- Needed: 200,000 a year, one for each leakproof food box.
- It seals between a channel in the lid and a land on the body's rim.
- Datum: the channel's outer wall, 161 x 128 mm with 24.5 mm corners. The channel is 4.5 mm wide.
- The land is flat from 2.0 to 3.2 mm inside that wall, and rounds off on both sides.
- Closed, the channel's roof stands 5.2 mm above the land, and at times 5.1 mm. The lid may sit 0.5 mm off centre.
- It must hold soup at 1.5 kPa from inside, and push the lid up with no more than 150 N.
- Users pull it out for washing and press it back by hand. It must stay in the lid when the lid is lifted off.
- Food contact, −20 to 100 °C, detergent.

Hot food and the freezer point to food-grade silicone. I choose 40 Shore A, to keep the push on the lid low.

The back is 4.9 mm wide, so each channel wall grips it by 0.2 mm and no glue is needed. Three ribs, 0.7 mm high, seal against the roof.

Free height is 6.5 mm, which gives a 1.3 mm squeeze, or 20%. A solid block squeezed that far would push hard, so the lower half is a single tapered lip that bends. It leans inward at 47 degrees, and pressure from the soup gets behind it and presses it down. With the lid centred, its tip first touches the land's flat, 3 mm inside the channel's wall. I estimate 125 N of push when dry, to be tested. The rubber fills about 80% of the closed channel, which leaves room for it to move.

The band is compression moulded to the channel's outline. A loose core plate forms the groove above the lip.

The model, in FreeCAD:

```python
"""Gasket."""

import FreeCAD as App
import Part
from FreeCAD import Vector
from math import cos, radians, sin, tan

LENGTH = 168
WIDTH = 135
CORNER = 28
SHEET = 0.5
LEDGE = 4
CORE_L, CORE_W = LENGTH - 2 * CORNER, WIDTH - 2 * CORNER
LAND_R = CORNER - LEDGE
BORDER = 5.5
LID_PLAY = 0.5  # all round, between the land's outer edge and the channel's outer wall
SKIRT_R = LAND_R + LID_PLAY + SHEET
GASKET_H, RIBS, RIB_W, RIB_H, RIB_PITCH = 6.5, 3, 0.8, 0.7, 1.5
SEAL_H, SEAL_IN, SEAL_LEAN, SEAL_TAPER = 3.5, 3.2, 47, 20  # a leaning lip that bends on the land
SEAL_FILLET, SEAL_KNEE = 0.4, 1
GRIP = 0.2  # its back is wedged by so much on each wall of the channel
GASKET_W = BORDER - 2 * SHEET + 2 * GRIP


def plan(r, core_l=CORE_L, core_w=CORE_W):
    """The outline at radius r from the corner centres."""
    x, y, up = core_l / 2, core_w / 2, Vector(0, 0, 1)
    return Part.Wire([
        Part.makeLine(Vector(x + r, -y, 0), Vector(x + r, y, 0)),
        Part.makeCircle(r, Vector(x, y, 0), up, 0, 90),
        Part.makeLine(Vector(x, y + r, 0), Vector(-x, y + r, 0)),
        Part.makeCircle(r, Vector(-x, y, 0), up, 90, 180),
        Part.makeLine(Vector(-x - r, y, 0), Vector(-x - r, -y, 0)),
        Part.makeCircle(r, Vector(-x, -y, 0), up, 180, 270),
        Part.makeLine(Vector(-x, -y - r, 0), Vector(x, -y - r, 0)),
        Part.makeCircle(r, Vector(x, -y, 0), up, 270, 360),
    ])


def fillet(before, corner, after, r):
    """Start, middle and end of the arc that rounds a corner."""
    u = (before - corner).normalize()
    v = (after - corner).normalize()
    half = u.getAngle(v) / 2
    inward = (u + v).normalize()
    return (
        corner + u * (r / tan(half)),
        corner + inward * (r / sin(half) - r),
        corner + v * (r / tan(half)),
    )


outer_r, back_z = SKIRT_R - SHEET + GRIP, GASKET_H - RIB_H
tip_reach = SEAL_FILLET / sin(radians(SEAL_TAPER / 2))
tip = Vector(
    -SEAL_IN - tip_reach * cos(radians(SEAL_LEAN)),
    0,
    SEAL_FILLET - tip_reach * sin(radians(SEAL_LEAN)),
)
knee = Vector(0, 0, tip.z - tip.x * tan(radians(SEAL_LEAN - SEAL_TAPER / 2)))
root = Vector(tip.x + (SEAL_H - tip.z) / tan(radians(SEAL_LEAN + SEAL_TAPER / 2)), 0, SEAL_H)

# back and lip
back_out, back_in = Vector(0, 0, back_z), Vector(-GASKET_W, 0, back_z)
heel = Vector(-GASKET_W, 0, SEAL_H)
outline = [
    fillet(tip, knee, back_out, SEAL_KNEE),
    fillet(knee, back_out, back_in, SEAL_FILLET),
]
# ribs that seal on the channel's roof
for i in range(RIBS):
    x = -GASKET_W / 2 - (i - (RIBS - 1) / 2) * RIB_PITCH
    round_z = GASKET_H - RIB_W / 2
    outline += [
        (Vector(x + RIB_W / 2, 0, back_z),),
        (
            Vector(x + RIB_W / 2, 0, round_z),
            Vector(x, 0, GASKET_H),
            Vector(x - RIB_W / 2, 0, round_z),
        ),
        (Vector(x - RIB_W / 2, 0, back_z),),
    ]
outline += [
    fillet(back_out, back_in, heel, SEAL_FILLET),
    fillet(back_in, heel, root, SEAL_FILLET),
    fillet(heel, root, tip, SEAL_FILLET),
    fillet(root, tip, knee, SEAL_FILLET),
]

# single points are sharp corners, triples are arcs, with straight lines between them
edges = []
for points, following in zip(outline, outline[1:] + outline[:1]):
    if len(points) == 3:
        edges.append(Part.Arc(*points).toShape())
    edges.append(Part.makeLine(points[-1], following[0]))
profile = Part.Wire(edges).translated(Vector(CORE_L / 2 + outer_r, -CORE_W / 2, 0))

gasket = plan(outer_r).makePipeShell([profile], True, False)

result = gasket
Part.show(result)
```
